- Holds a gear wheel and a ball bearing apart on a gearbox output shaft, and passes the wheel's thrust to the bearing.
- Datum: the shaft shoulder that the wheel sits against.
- Wheel: ends at 45 mm. Its bore opens to 56 mm at that face and has a keyway 16 mm wide.
- Bearing: inner ring from 80 to 100 mm, 62.8 mm outside diameter. The outer ring stands still.
- A retaining ring behind the bearing has 0.15 mm of room in its groove.
- Shaft between wheel and bearing: ground to 50.01 mm.
- Thrust: 1.17 kN toward the bearing in one direction of rotation.
- Turns with the shaft at 63 rpm, in oil mist and splash.
- 300 pieces a year.

This is a sleeve that carries only end thrust, so I turn it from C45 with both ends square.

The length is 35 mm, the distance from wheel to bearing. It needs to be held closely, because the retaining ring has only 0.15 mm of room behind the stack.

The outside is 62 mm. That stays inside the inner ring's 62.8 mm, so the sleeve can't rub on the part of the bearing that stands still. It must also reach well past the wheel's 56 mm mouth. After the 0.5 mm edge chamfers and the keyway, about 415 mm² still touches the wheel, and 1,170 N / 415 mm² is 2.8 MPa.

The bore is 50.2 mm. It slides over the ground seat with 0.19 mm of play and doesn't scrape the surface that the bearing is pressed on.

The model, in build123d:

```python
"""Output spacer. Its wheel end is z = 0, 45 mm from the shaft shoulder, and z points to the bearing.

PLATE_X (bearing) and WHEEL_2_X (shaft shoulder) are counted from the bearing's near face.
"""

from collections import namedtuple
from math import acos, degrees
from build123d import *

CUT = Mode.SUBTRACT
UP = (Align.CENTER, Align.CENTER, Align.MIN)
Gear = namedtuple("Gear", "module teeth shift helix width")
Bearing = namedtuple("Bearing", "bore outside width")
CENTRES = 100
EDGE = 0.5
SHIFT = 0.3


def stage(module, small, large, hand, width):
    helix = hand * degrees(acos(module * (small + large) / 2 / CENTRES))
    return Gear(module, small, SHIFT, helix, width + 4), Gear(module, large, -SHIFT, -helix, width)


PINION_2, WHEEL_2 = stage(2.5, 15, 62, 1, 45)
B6210 = Bearing(50, 90, 20)
PLATE_X = 0
WHEEL_2_X = -80
OUT_SPACER = Bearing(B6210.bore + 0.2, 62, PLATE_X - WHEEL_2_X - WHEEL_2.width)


def disc(d, z0, z1, at=((0, 0),), mode=Mode.ADD):
    with Locations(*[(u, v, z0) for u, v in at]):
        Cylinder(d / 2, z1 - z0, align=UP, mode=mode)


def bore(d, z0, z1, at=((0, 0),)):
    disc(d, z0, z1, at, CUT)


def sleeve(inside, outside, length, edge=0.3):
    with BuildPart() as body:
        disc(outside, 0, length)
        bore(inside, 0, length)
        if edge:
            chamfer(edges().filter_by(GeomType.CIRCLE), edge)
    return body.part


result = sleeve(*OUT_SPACER, EDGE)
```
